This part joins a coolant pump's casing to its motor, collects the delivered coolant and holds the shaft seal. Lengths run from the motor's face.
- Motor: pilot 114.3 x 4 mm; four 3/8-16 holes on 149.2 mm at 45 degrees; shaft 15.875 mm.
- Seal seat: 31.75 mm across, 10.3 high, its back at 17.5.
- Casing tube: end at 81, mouth 88.5 mm, 88 x 1.5 thread starting 9.5 inside, sealed by an 84 x 2.5 O-ring.
- Stage stack: a steel rim of 84.0 mm bore stands at 102; a loose plate lies at 105. Seven 1.9 mm studs at radius 38, the first at 12.9 degrees, reach 1.5 past the plate.
- Outlet 1 NPT upward at 50.8; vent 1/4 NPT sideways.
- Foot: 1/4-20 bolt 56.5 below the axis, seat at 77.
- Load: 15 bar on test plus 7 kN of clamping.
- Seal leakage must drain clear of the motor.
- 5,000 a year, in alkaline coolant.

A pressure chamber, a bell and two side ports in one piece call for a casting. Grey iron stands alkaline coolant, and sand with two cores suits 5,000 a year. One core forms the 70 mm discharge chamber, the other the hollow of the bell, behind the seal pocket. The bell's wall is 7 mm and the chamber's about 12 mm, with 1.2 degrees of draft and 2.5 mm of stock on the machined end faces.

The nose carries O-ring groove, thread and an 83.9 mm spigot that centres the stack. An undercut at its root lets the steel rim seat. On test the tube pulls with at most 9.2 + 7 = 16.2 kN; the section at the groove has about 1,800 mm², so it sees 9 MPa.

The side bosses run back into the bell so that they leave the sand. A rib below takes the foot's bolt. A 6 mm hole, 12 mm from the motor's face, drains the bell at the bottom. The lug tips are turned with the pilot recess to 169 mm, so that the nose can be chucked true to it.

The model, in CadQuery:

```python
"""Adapter. z runs from the motor's face toward the casing tube, and x points up."""

from math import atan2, cos, degrees, hypot, radians, sin, tan
import cadquery as cq

STOCK, CAST_DRAFT, CAST_FILLET, EDGE_BREAK = 2.5, 1.2, 3, 0.5  # sand castings
PIPE_1 = (33.2, 2.209)
PIPE_1_4 = (13.6, 1.411)
UNC_1_4 = (6.35, 1.27)
CASING_THREAD = (88, 1.5)
PORT_TAP_DEPTH = 24
PORT_CHAMFER = 1
PLUG_DRILL = 11.5
PLUG_TAP_DEPTH = 17
PILOT_D = 114.3
BOLT_CIRCLE = 149.2
FLANGE_R = 74
FLANGE_T = 8
LUG_R = 12
PAD_D = 18
PAD_TOP = 10
BOLT_HOLE = 10.5
LUG_TIPS_D, DRAIN_D, DRAIN_AT = 169, 6, 12  # the tips are turned with the pilot, and centre the later set-ups
BELL_R, BELL_TOP, BELL_WALL, BODY_R, BODY_TOP, SHOULDER = 61, 24, 7, 47.3, 77, 81
PORT_AT, PORT_BOSS_D, PORT_FACE, PLUG_BOSS_D, PLUG_FACE = 50.8, 50, 52, 24, 52
RIB_W, RIB_STEP_R, RIB_BOLT_R, RIB_TAP_DEPTH = 15, 48.5, 56.5, 15
RECESS_DEPTH, PILOT_PLAY, CHAMBER_D, CHAMBER_FLOOR, NOSE_L, SPIGOT_L, UNDERCUT_D, UNDERCUT_W = 5, 0.04, 70, 26, 24, 3, 83.3, 1
SEAT_D = 31.75
SEAT_FLOOR = 17.5
SEAL_BOSS_D = 44
SEAL_BOSS = 12.5
SHAFT_HOLE = 19
TUBE_BORE = 86.4  # the casing tube's, past its threads
RELIEF_W = 3
LAND_D, LAND_L, RELIEF_D, THREAD_TO = 88.35, 8, 85.8, 21
GROOVE_D = 84.4
GROOVE_FROM = 3.2
GROOVE_W = 3.3
BOWL_NECK_D = 83.9
STUD_AT = (38, 12.9)
STUD_L = 3
STUD_HOLE = 2.4
RETURN_VANES = 7
NOSE_END = SHOULDER + NOSE_L
BOLT_XY = BOLT_CIRCLE / 2 * sin(radians(45))
BOLTS = [(x, y) for x in (BOLT_XY, -BOLT_XY) for y in (-BOLT_XY, BOLT_XY)]


def polar(r, angle):
    return r * cos(radians(angle)), r * sin(radians(angle))


def lean(length, angle):
    return length * tan(radians(angle))


def outline(corners):
    """A face through corners (u, v) or (u, v, radius)."""
    face = cq.Sketch().polygon([c[:2] for c in corners + corners[:1]])
    for u, v, radius in [c for c in corners if len(c) == 3]:
        face = face.reset().vertices(cq.NearestToPointSelector((u, v, 0))).fillet(radius)
    return face.reset()


def turned(corners):
    """A body of revolution about z through corners (r, z) or (r, z, radius)."""
    return cq.Workplane("XZ").placeSketch(outline(corners)).revolve(360, (0, 0, 0), (0, 1, 0))


def ring(outside, inside, z0, z1):
    return turned([(inside / 2, z0), (outside / 2, z0), (outside / 2, z1), (inside / 2, z1)])


def gland(end, way):
    """Land, O-ring groove, relief and thread of a spigot that runs into the tube from z = end."""
    land, groove, relief, major = LAND_D / 2, GROOVE_D / 2, RELIEF_D / 2, CASING_THREAD[0] / 2
    steps = [(land, GROOVE_FROM), (groove, GROOVE_FROM), (groove, GROOVE_FROM + GROOVE_W), (land, GROOVE_FROM + GROOVE_W),
             (land, LAND_L), (relief, LAND_L), (relief, LAND_L + RELIEF_W), (major, LAND_L + RELIEF_W),
             (major, THREAD_TO - 1), (relief, THREAD_TO)]
    return [(r, end + way * depth) for r, depth in steps]


def meeting(*bodies):
    """A filter for the edges along which united bodies meet."""
    def on_all(edge):
        middle = cq.Vertex.makeVertex(*edge.positionAt(0.5).toTuple())
        return all(middle.distance(body.val()) < 0.01 for body in bodies)
    return on_all


def side_boss(d, face, angle):
    """A pipe boss on the body, drawn back into the bell so that it leaves the sand."""
    back = PORT_AT - BELL_TOP + BELL_WALL
    root = d / 2 + lean(back, CAST_DRAFT)
    plane = cq.Plane(origin=(face, 0, PORT_AT), xDir=(0, 1, 0), normal=(1, 0, lean(1, CAST_DRAFT)))
    return (
        cq.Workplane(plane)
        .moveTo(*polar(d / 2, CAST_DRAFT))
        .threePointArc((0, d / 2), polar(d / 2, 180 - CAST_DRAFT))
        .lineTo(-root, -back)
        .lineTo(root, -back)
        .close()
        .extrude(-face / 2)
        .faces(">X").edges("not <Z").fillet(2)
        .rotate((0, 0, 0), (0, 0, 1), angle)
    )


def adapter_form():
    """The adapter's outside as cast, with stock."""
    top = NOSE_END + STOCK
    side_r = ((FLANGE_R - BOLT_XY) ** 2 + BOLT_XY**2 - LUG_R**2) / (2 * (FLANGE_R - BOLT_XY - LUG_R))  # touches two lugs
    side_at = FLANGE_R - side_r
    touch_x = side_at + side_r * (BOLT_XY - side_at) / (side_r - LUG_R)
    touch_y = side_r * BOLT_XY / (side_r - LUG_R)
    touch_r, touch_angle = hypot(touch_x, touch_y), degrees(atan2(touch_y, touch_x))

    flange = cq.Workplane("XY", origin=(0, 0, -STOCK)).moveTo(touch_x, -touch_y)
    for angle in range(0, 360, 90):
        flange = (
            flange
            .threePointArc(polar(FLANGE_R, angle), polar(touch_r, angle + touch_angle))
            .threePointArc(polar(BOLT_CIRCLE / 2 + LUG_R, angle + 45), polar(touch_r, angle + 90 - touch_angle))
        )
    form = flange.close().extrude(STOCK + FLANGE_T, taper=CAST_DRAFT).faces(">Z").edges().fillet(1.5)
    form = form.union(
        turned([(0, 0), (BELL_R + 4, 0), (BELL_R + 4, FLANGE_T), (BELL_R, FLANGE_T, CAST_FILLET), (BELL_R - 0.4, BELL_TOP, 7),
                (BODY_R, BELL_TOP, CAST_FILLET), (BODY_R - lean(top - BELL_TOP, CAST_DRAFT), top), (0, top)]))
    for boss in side_boss(PORT_BOSS_D, PORT_FACE, 0), side_boss(PLUG_BOSS_D, PLUG_FACE, -90):
        form = form.union(boss).edges().filter(meeting(form, boss)).fillet(CAST_FILLET - 0.5)

    # rib for the foot's front bolt
    rib_root = RIB_W + 2 * lean(BODY_TOP - FLANGE_T, CAST_DRAFT)
    rib = (
        cq.Workplane("XY", origin=(10 - RIB_BOLT_R, 0, FLANGE_T - 1))
        .slot2D(20 + rib_root, rib_root)
        .extrude(BODY_TOP + STOCK - FLANGE_T + 1, taper=CAST_DRAFT)
    )
    form = (
        form.union(rib)
        .edges()
        .filter(meeting(form, rib))
        .filter(lambda edge: edge.Length() > BODY_TOP / 2)
        .fillet(2)
    )
    for x, y in BOLTS:  # bolt pads
        form = form.union(
            cq.Workplane(obj=cq.Solid.makeCone(PAD_D / 2 + 0.2, PAD_D / 2, PAD_TOP - FLANGE_T + 4, cq.Vector(x, y, FLANGE_T - 2))))
    return form


def adapter_cores():
    """The discharge chamber and the hollow of the bell, with their prints."""
    top, inside, roof = NOSE_END + 40, BELL_R - BELL_WALL, BELL_TOP - BELL_WALL
    return [turned([(0, CHAMBER_FLOOR), (CHAMBER_D / 2 - 1, CHAMBER_FLOOR, 5), (CHAMBER_D / 2, NOSE_END + STOCK), (CHAMBER_D / 2 - 2, top), (0, top)]),
            turned([(0, -25), (inside - 1, -25), (inside + 0.7, -STOCK), (inside, roof, 4), (SEAL_BOSS_D / 2 + 3, roof, CAST_FILLET),
                    (SEAL_BOSS_D / 2, SEAL_BOSS, 2.5), (0, SEAL_BOSS)])]


far = FLANGE_R + LUG_R + 5
adapter = adapter_form()
for core in adapter_cores():
    adapter = adapter.cut(core)

adapter = (
    adapter
    .cut(cq.Workplane("XY").circle(far).extrude(-2 * STOCK))
    .cut(cq.Workplane("XY").circle((PILOT_D + PILOT_PLAY) / 2).extrude(RECESS_DEPTH))  # NEMA 56J pilot
    .cut(cq.Workplane(obj=cq.Solid.makeCone(PILOT_D / 2 + 0.5, PILOT_D / 2 - 0.5, 1)))
    .cut(ring(2 * far, LUG_TIPS_D, 0, PAD_TOP))
    .faces("<Z").wires(cq.selectors.LengthNthSelector(-1)).edges().chamfer(EDGE_BREAK)
)

adapter = (
    adapter
    .cut(turned([(far, BODY_TOP), (RIB_STEP_R, BODY_TOP), (RIB_STEP_R, SHOULDER), (LAND_D / 2, SHOULDER), *gland(SHOULDER, 1),
                 (BOWL_NECK_D / 2, NOSE_END - SPIGOT_L), (BOWL_NECK_D / 2, NOSE_END), (0, NOSE_END), (0, NOSE_END + 5), (far, NOSE_END + 5)]))
    .cut(ring(TUBE_BORE, UNDERCUT_D, NOSE_END - SPIGOT_L, NOSE_END - SPIGOT_L + UNDERCUT_W))  # lets the stack's steel rim seat
    .cut(turned([(0, 0), (SHAFT_HOLE / 2, 0), (SHAFT_HOLE / 2, SEAT_FLOOR), (SEAT_D / 2, SEAT_FLOOR), (SEAT_D / 2, CHAMBER_FLOOR - 1.2),
                 (SEAT_D / 2 + 0.7, CHAMBER_FLOOR), (0, CHAMBER_FLOOR)]))  # seal pocket
)

adapter = (
    adapter
    .copyWorkplane(cq.Workplane("XY", origin=(0, 0, PAD_TOP + 5)))
    .pushPoints(BOLTS)
    .cboreHole(BOLT_HOLE, PAD_D + 2, 5, PAD_TOP + 5)
    .copyWorkplane(cq.Workplane("XY", origin=(-RIB_BOLT_R, 0, BODY_TOP)))
    .cboreHole(UNC_1_4[0] - UNC_1_4[1], UNC_1_4[0], RIB_TAP_DEPTH, RIB_TAP_DEPTH + 4)
    # for the stack's studs
    .copyWorkplane(cq.Workplane("XY", origin=(0, 0, NOSE_END)))
    .polarArray(STUD_AT[0], STUD_AT[1], 360, RETURN_VANES)
    .hole(STUD_HOLE, STUD_L)
    # what the seal leaks runs out at the bottom
    .cut(cq.Workplane("YZ", origin=(-BELL_R, 0, DRAIN_AT)).circle(DRAIN_D / 2).extrude(2 * BELL_WALL, both=True))
    # outlet, for 1 NPT
    .copyWorkplane(cq.Workplane("YZ", origin=(PORT_FACE + 1, 0, PORT_AT)))
    .cskHole(PIPE_1[0], PIPE_1[0] + 2 * (PORT_CHAMFER + 1), 90, PORT_TAP_DEPTH + 1)
)

# vent, for 1/4 NPT
vent = cq.Workplane("XZ", origin=(0, -PLUG_FACE - 1, PORT_AT))
adapter = (
    adapter
    .copyWorkplane(vent)
    .cskHole(PIPE_1_4[0], PIPE_1_4[0] + 3, 90, PLUG_TAP_DEPTH + 1)
    .copyWorkplane(vent)
    .hole(PLUG_DRILL, PLUG_FACE / 2)
)

result = adapter
```
